The cast base of a ceiling-hung food robot is hollow, and its top opening, 184 mm across, must be closed against wash water.

- Seat: a flat, round recess 226 mm across and 5 mm deep, below the face that bolts to the machine frame. Neither this part nor its screws may stand above that face.
- The seat has six M4 threads, 10 mm deep, evenly spaced on a 206 mm circle.
- An O-ring of 190 x 2.5 mm lies in a groove in the seat and needs a flat face above it.
- Load: water pressure of 10 kPa (1 m of water), and the O-ring's push.
- Wet, with detergent. Must come off for inspection.
- 150 a year.

This is a flat lid, so I laser cut it from 6061 sheet, countersink the holes and anodise it. A diameter of 224 mm leaves 1 mm all round in the recess.

The thickness is 4 mm. The plate then ends 1 mm below the mounting face, and the countersunk M4 heads, about 2.5 mm deep, sink in fully with metal left beneath them. Ordinary cap heads would stand above the frame's face.

Under 10 kPa, a plate held at the screw circle sees 1.24 × 0.01 × 103²/4² = 8 MPa and bows by about 0.2 mm in the middle, well away from the seal. The six holes lie outside the O-ring, so water that creeps past a screw stays on the wet side. The underside stays plain because the groove is in the base.

CAD program (FreeCAD, mm):

```python
"""Top plate."""

import math
import FreeCAD as App
import Part
from FreeCAD import Vector

CLEAR = {3: 3.4, 4: 4.5, 5: 5.5, 6: 6.6, 8: 9, 10: 11, 12: 14}
SUNK_HEAD = 2.24  # ISO 10642: head over thread
LID_D = 224
LID_T = 4
LID_PCD = 206


def polar(r, angle):
    return r * math.cos(math.radians(angle)), r * math.sin(math.radians(angle))


def circle_of(pcd, count, start=0):
    return [polar(pcd / 2, start + 360 * k / count) for k in range(count)]


LID_SCREWS = circle_of(LID_PCD, 6)

part = Part.makeCylinder(LID_D / 2, LID_T)
head_r = 4 * SUNK_HEAD / 2
for x, y in LID_SCREWS:
    hole = Part.makeCylinder(CLEAR[4] / 2, LID_T + 2, Vector(x, y, -1))
    # 90 degree countersink: as deep as its radius
    sink = Part.makeCone(0, head_r, head_r, Vector(x, y, LID_T - head_r))
    part = part.cut(hole).cut(sink)

result = part.removeSplitter()
Part.show(result)
```
